Housing of a robot joint; z runs rearward from the link's face, 0° is the cable side. The gear's 70 mm brim ends at z 17.5 (bore 48 mm, hollow 34.2 mm ahead). Eight M3 link screws come through it on 64 mm from 20°; the race ahead has M2.5 threads on 63.5 mm at 42.5° + 90°. Inside: a 28 x 4 mm seal ending at z 17.5 on a 22 mm shaft; a 50 mm stator, z 21.5 to 31.5, coils 44.6 mm, z 19 to 34, their leads 48 mm, z 32.2 to 33.8; a 53 mm plate, z 35 to 40, with radial M2.5 threads at z 37.5 (0°, and 30° + 90°). A cable block saddles 58 mm; its rubber tongue, 19.6 x 10 mm, centres on z 47.8. The lid seats at z 56 with a 53 x 1 mm O-ring. Peak 36 N m at the brim, 0.53 N m at the stator; splashes outside, grease ahead. 500 yearly.

The 36 N m enters and leaves at the brim, so the metal belongs there: a 70 mm rim, 5 mm thick, with eight M3 threads. At 32 mm radius the screws must hold 1,125 N by friction; at 2 kN each they hold 2,400 N. The M2.5 heads sink 2.5 mm into the rim's back.

Of the torque, the barrel behind carries only 0.53 N m. It is 4 mm thick round the stator and 2.5 mm round the plate and boards.

At 500 a year it is turned from 6061 bar. The stator's and plate's bores are cut in one chucking, so they share an axis. A 47.99 mm spigot centres the brim. A 31 mm nose reaches into the gear's hollow and holds the seal, which costs no length. A face groove 0.9 mm deep takes an O-ring against the brim. The mouth is recessed to 54.55 mm for the lid's O-ring, and a 20 x 10.4 mm window lets the leads in.

The model, in CadQuery:

```python
"""Body."""

import cadquery as cq

EDGE, LEAD, SMALL = 0.5, 0.3, 0.2  # chamfers: outer edges, lead-ins, narrow steps
BOND_GAP = 0.04
REAR_PLAY = 0.01
CLEAR_M25 = 2.7
SINK_M25 = 5.6
RIM_D, RIM_BACK = 70, 22.5
MOUNT_PCD, MOUNT_HOLES, MOUNT_ANGLE = 64, 8, 20
HALF_PITCH = 180 / MOUNT_HOLES
UNIT_PCD, UNIT_CBORE_D, UNIT_SEAT = 63.5, 4.7, 20  # four screws from behind
BRIM_BACK = 17.5
BRIM_BORE = 48
BRIM_GROOVE = (54.6, 57.8, 0.9)
SHAFT_SEAL_D = 28
SHAFT_SEAL_Z = 13.5
COVER_GLAND_D = 54.55
COVER_GLAND_L = 1.3
BODY_D, BODY_END, BAY_D, MOTOR_ROOM_D = 58, 56, 53, 48
NOSE_D, NOSE_BORE, NOSE_FACE, WALL_FRONT, WALL_BACK = 31, 24, 12.5, 15.8, 18.2
WINDOW_W, WINDOW_FRONT, WINDOW_BACK = 20, 42.6, 53  # the leads' plugs pass through it, and their bush closes it
STATOR_D = 50
STACK_FRONT = 21.5
PLATE_FRONT = 35
PLATE_BACK = 40
PLATE_SCREW_Z = (PLATE_FRONT + PLATE_BACK) / 2
PLATE_SCREW_ANGLE = 30
PLATE_SCREW_SUNK = 0.2
CORNER_R = 2.5
BODY_SECTION = [
    (NOSE_BORE, NOSE_FACE, SMALL), (NOSE_D, NOSE_FACE, EDGE), (NOSE_D, WALL_FRONT), (BRIM_BORE - REAR_PLAY, WALL_FRONT, LEAD),
    (BRIM_BORE - REAR_PLAY, BRIM_BACK), (RIM_D, BRIM_BACK, LEAD), (RIM_D, RIM_BACK, EDGE), (BODY_D, RIM_BACK), (BODY_D, BODY_END, LEAD),
    (COVER_GLAND_D, BODY_END, LEAD), (COVER_GLAND_D, BODY_END - COVER_GLAND_L), (BAY_D, BODY_END - COVER_GLAND_L, SMALL),
    (BAY_D, PLATE_FRONT), (STATOR_D + BOND_GAP, PLATE_FRONT, LEAD), (STATOR_D + BOND_GAP, STACK_FRONT),
    (MOTOR_ROOM_D, STACK_FRONT), (MOTOR_ROOM_D, WALL_BACK, 1), (SHAFT_SEAL_D, WALL_BACK, EDGE), (SHAFT_SEAL_D, SHAFT_SEAL_Z), (NOSE_BORE, SHAFT_SEAL_Z)]


def chamfered(section):
    """The corners of a half section as radius and z, a list for each, with its chamfer worked out."""
    points = [cq.Vector(corner[0] / 2, corner[1]) for corner in section]
    out = []
    for k, (corner, here) in enumerate(zip(section, points)):
        ways = [(points[(k + step) % len(points)] - here).normalized() * corner[2] for step in (-1, 1)] if len(corner) > 2 else [cq.Vector()]
        out.append([((here + way).x, (here + way).y) for way in ways])
    return out


PLATE_SCREW_ANGLES = [PLATE_SCREW_ANGLE + 90 * k for k in range(4)]

body = (
    cq.Workplane("XZ")
    .polyline([point for corner in chamfered(BODY_SECTION) for point in corner])
    .close()
    .revolve(360, (0, 0, 0), (0, 1, 0))
)

groove = (
    cq.Workplane("XY", origin=(0, 0, BRIM_BACK))
    .circle(BRIM_GROOVE[1] / 2)
    .circle(BRIM_GROOVE[0] / 2)
    .extrude(BRIM_GROOVE[2])
)
body = body.cut(groove)

rim = cq.Workplane("XY", origin=(0, 0, RIM_BACK))
body = (
    body.copyWorkplane(rim)
    .polarArray(MOUNT_PCD / 2, MOUNT_ANGLE, 360, MOUNT_HOLES)
    .hole(3, RIM_BACK - BRIM_BACK)  # M3
)
body = (
    body.copyWorkplane(rim)
    .polarArray(UNIT_PCD / 2, MOUNT_ANGLE + HALF_PITCH, 360, 4)
    .cboreHole(CLEAR_M25, UNIT_CBORE_D, RIM_BACK - UNIT_SEAT, RIM_BACK - BRIM_BACK)
)

# a countersunk plate screw's hole, along x, open outward above its head
head = BODY_D / 2 - PLATE_SCREW_SUNK
wall = BODY_D - BAY_D
plate_screw = (
    cq.Workplane("XZ", origin=(0, 0, PLATE_SCREW_Z))
    .polyline([
        (head - wall, 0),
        (head - wall, CLEAR_M25 / 2),
        (head - (SINK_M25 - CLEAR_M25) / 2, CLEAR_M25 / 2),
        (head, SINK_M25 / 2),
        (head + wall, SINK_M25 / 2),
        (head + wall, 0),
    ])
    .close()
    .revolve(360, (0, 0, 0), (1, 0, 0))
)
for angle in PLATE_SCREW_ANGLES:
    body = body.cut(plate_screw.rotate((0, 0, 0), (0, 0, 1), angle))

body = body.cut(cq.Workplane("YZ", origin=(0, 0, PLATE_SCREW_Z)).circle(CLEAR_M25 / 2).extrude(BODY_D))

window = (
    cq.Workplane("YZ", origin=(0, 0, (WINDOW_FRONT + WINDOW_BACK) / 2))
    .rect(WINDOW_W, WINDOW_BACK - WINDOW_FRONT)
    .extrude(BODY_D)
    .edges("|X")
    .fillet(CORNER_R)
)
body = body.cut(window)

result = body
```
